Six upright pillars carry the liquid tank, its basin and the housing of a spraying robot above a steel deck. One pillar is to be designed; 3,000 are needed a year.

- Deck top to the underside of the housing's shelf: 225 mm.
- Below: the deck is 4 mm thick, with a 5.5 mm hole and an M5 × 16 screw from underneath.
- Above: shelf and basin flange, together 6 mm thick, with 5.5 mm holes and an M5 × 16 screw from above.
- Load at the top, in an emergency stop with a full tank: 80 N down and 10 N sideways.
- The basin's wall passes 17 mm from the pillar's axis.
- Drips of disinfectant may run down it.

Strength hardly matters here: 10 N × 225 mm / 402 mm³ is under 6 MPa. What counts is that six pillars are equally long and stand square, so that the basin sits level.

A plain rod does that. I take 16 mm bright bar in 6061, face it to 225 mm and tap both ends in the lathe. The broad end faces keep it upright on the deck and spread the screw's force on the plastic shelf, and 9 mm remain to the basin's wall.

The M5 threads are 16 mm deep. The lower screw enters by 12 mm and the upper by 10 mm, so neither can bottom. The holes are blind, so no drip runs through the pillar. Edges are chamfered by 0.5 mm, and the rod is anodised against the disinfectant. Both ends are alike, so it cannot be fitted the wrong way up.

The model, in CadQuery:

```python
"""Basin pillar."""

import math
import cadquery as cq

WALL = 3
LIGHT_Z = 267
SHELF_Z = 502
DECK_T = 4
POST_D = 16
THREAD_DEPTH = 16
DECK_Z = LIGHT_Z + WALL
DECK_TOP = DECK_Z + DECK_T


def tan(degrees):
    return math.tan(math.radians(degrees))


def turned(*points):
    """A solid of revolution about Z from the corners (radius, z) of its section."""
    return cq.Workplane("XZ").polyline(points).close().revolve(360, (0, 0, 0), (0, 1, 0))


def rod_profile(d, length, c=0.5):
    return [(d / 2 - c, 0), (d / 2, c), (d / 2, length - c), (d / 2 - c, length)]


def tap_drill(d):
    return {3: 2.5, 4: 3.3, 5: 4.2, 6: 5, 8: 6.8}[d]


PILLAR_L = SHELF_Z - WALL - DECK_TOP
profile = rod_profile(POST_D, PILLAR_L)
thread = 5

top, r, deep = profile[-1][1], tap_drill(thread) / 2, THREAD_DEPTH + 4
hole = [(thread / 2, 0), (thread / 2, THREAD_DEPTH), (r, THREAD_DEPTH), (r, deep), (0, deep + r / tan(59))]
foot = hole[::-1]
head = [(x, top - z) for x, z in hole]

result = turned(*foot, *profile, *head)
```
